Design the wall round the shallow half of an oil-bath chain case. It joins two flat plates whose facing sides are 28.5 mm apart; both will be cut to suit your outline. One of them has no foot of its own and carries the motor and its brake, 13 kg, which turn or hold the pinion with up to 32 N m.

Take the layshaft's housing bore as datum, x to the rear and z up. The layshaft can sit anywhere on a 6 mm radius about it, and carries a wheel of 71.3 mm pitch radius with chain plates 8.2 mm high. The motor pinion, 28.9 mm pitch radius on the same chain, is at (-175.5, -3) and can move 18 mm forward or 2 mm back. The output shaft's bore is at (162.8, 1.2), again with a 6 mm radius of adjustment. Its wheel, 88.6 mm pitch radius with 14.7 mm chain plates, has to pass through your wall at assembly.

The pod's floor is 130 mm below the datum and its roof 119 mm above. The wall must hold oil. We need 300 a year.

The wall holds oil, and passes the motor's weight and the chain's pull from one plate to the other. At 32 N m the chain pulls 32 / 0.0289 = 1110 N. Two straight runs of 160 mm alone offer 2 x 160 x 1.5 = 480 mm² against it, which makes 2.3 N/mm² in shear, so 1.5 mm S235 is enough. It is one laser-cut strip, 28.5 mm wide, rolled into a closed band.

The band follows arcs about three centres, joined by straight runs. Each inner radius is the wheel's pitch radius plus half a chain plate, the shaft's adjustment and at least 2 mm of air:

- layshaft: 71.3 + 4.1 + 6 + 2, rounded up to 84 mm;
- output: 88.6 + 7.4 + 6 + 2, so 104 mm, which lets the large wheel through;
- pinion: 39 mm, drawn about its foremost position so that the chain can be tensioned.

At the output end the outside reaches 107 mm above the datum, under the 119 mm roof. The strip has a single seam. I put it on the top run, where no oil stands against it. The chain still throws oil up there, so this weld must be tight too.

The part in CadQuery (millimetres):

```python
"""Gear rim. x runs to the rear and z up; the layshaft's housing bore lies at x = 420.9, z = 609.2, and the strip's width is centred on y = 0."""

import math
import cadquery as cq

SHEET = 1.5  # thickness of the wall
SPROCKET_X, AXLE_Z = 588, 300
CHAINS = {"06B": dict(pitch=9.525, roller=6.35, inner=5.72, link=8.53, pin=3.28, over=13.5, plate=8.2, tooth=5.2, row=10.24),
          "10B": dict(pitch=15.875, roller=10.16, inner=9.65, link=13.28, pin=5.08, over=19.6, plate=14.7, tooth=9.1, row=16.59)}  # ISO 606
WHEELS = {"Motor pinion": ("first", 19, 20, 46, 25, 6), "Layshaft wheel": ("first", 47, 30, 60, 32, 8), "Layshaft pinion": ("second", 14, 30, 52, 32, 6),
          "Output wheel": ("second", 35, 30, 90, 32, 0), "Final pinion": ("final", 12, 25, 42, 42, 0), "Final wheel": ("final", 30, 40, 90, 32, 0)}  # stage, teeth, bore, hub, length, set screw
STAGES = {"final": ("10B", 2, 12, 30, 60, 140), "second": ("10B", 1, 14, 35, 46, -15.5), "first": ("06B", 2, 19, 47, 72, 74)}  # chain, rows, teeth, teeth, links, v
GEAR_V = 93
GEAR_T = 4
GEAR_ROOM = 2
CARD_T = 0.5
ECCENTRIC = 6
LAY_SETTING = -30
OUTPUT_SETTING = -45
MOTOR_SHIFT = (-18, 2)  # the motor follows in slots, and sets the first chain
MOTOR_V = 56


def polar(r, angle, centre=(0, 0)):
    return centre[0] + r * math.cos(math.radians(angle)), centre[1] + r * math.sin(math.radians(angle))


def solve(function, low, high):
    """Where a rising function passes zero."""
    for _ in range(50):
        middle = (low + high) / 2
        low, high = (middle, high) if function(middle) < 0 else (low, middle)
    return low


def wraps(wheels):
    """For wheels (x, z, r) that a band passes clockwise: the angles at which it meets and leaves each."""
    leaves = [math.degrees(math.atan2(b[1] - a[1], b[0] - a[0]) + math.acos((a[2] - b[2]) / math.dist(a[:2], b[:2]))) for a, b in zip(wheels, wheels[1:] + wheels[:1])]
    return [(leave + (leaves[k - 1] - leave) % 360, leave) for k, leave in enumerate(leaves)]


def pitch_radius(chain, teeth):
    return CHAINS[chain]["pitch"] / 2 / math.sin(math.pi / teeth)


def chain_stage(stage, wheel, toward):
    """From the chain wheel's place: the pinion's place."""
    chain, _, small, large, links, _ = STAGES[stage]
    pitch, r1, r2 = CHAINS[chain]["pitch"], pitch_radius(chain, large), pitch_radius(chain, small)
    lean = lambda c: math.asin((r1 - r2) / c)
    c = solve(lambda c: 2 * c * math.cos(lean(c)) / pitch + large * (0.5 + lean(c) / math.pi) + small * (0.5 - lean(c) / math.pi) - links, r1 + r2, 600)
    return polar(c, toward, wheel)


def chain_room(wheel, centre, spare):
    """The outside of the gear case round a wheel and its chain."""
    chain, teeth = STAGES[WHEELS[wheel][0]][0], WHEELS[wheel][1]
    return *centre, math.ceil(pitch_radius(chain, teeth) + CHAINS[chain]["plate"] / 2 + spare + GEAR_ROOM) + SHEET


OUTPUT = chain_stage("final", (SPROCKET_X, AXLE_Z), 90)
LAYSHAFT = chain_stage("second", OUTPUT, 180)
MOTOR = chain_stage("first", LAYSHAFT, 180)
LAY_BORE, OUTPUT_BORE = polar(-ECCENTRIC, LAY_SETTING, LAYSHAFT), polar(-ECCENTRIC, OUTPUT_SETTING, OUTPUT)
TRAY = [chain_room("Layshaft wheel", LAY_BORE, ECCENTRIC), chain_room("Output wheel", OUTPUT_BORE, ECCENTRIC)]  # the shallow part of the oil bath, round the first chain
TRAY += [TRAY[0], chain_room("Motor pinion", (MOTOR[0] + MOTOR_SHIFT[0], MOTOR[1]), 3)]


def hull(wheels, grow=0.0):
    """The outline of a band round wheels (x, z, r), grown outward."""
    angles = wraps(wheels)
    outline = cq.Workplane("XZ").moveTo(*polar(wheels[0][2] + grow, angles[0][0], wheels[0]))
    for k, (wheel, (meet, leave)) in enumerate(zip(wheels, angles)):
        r = wheel[2] + grow
        if k > 0:
            outline = outline.lineTo(*polar(r, meet, wheel))
        outline = outline.threePointArc(polar(r, (meet + leave) / 2, wheel), polar(r, leave, wheel))
    return outline.close()


wheels = TRAY
width = GEAR_V - MOTOR_V - 2 * GEAR_T - CARD_T

wall = (
    hull(wheels).extrude(width / 2, both=True)
    .cut(hull(wheels, -SHEET).extrude(width / 2, both=True))
)

# its welded seam lies on top
_, leave = wraps(wheels)[0]
x, z = polar(80, leave - 90, polar(wheels[0][2], leave, wheels[0]))
seam = (
    cq.Workplane("XZ")
    .transformed(offset=(x, z, 0), rotate=(0, 0, leave))
    .rect(10, 0.1)
    .extrude(width / 2, both=True)
)

result = wall.cut(seam)
```
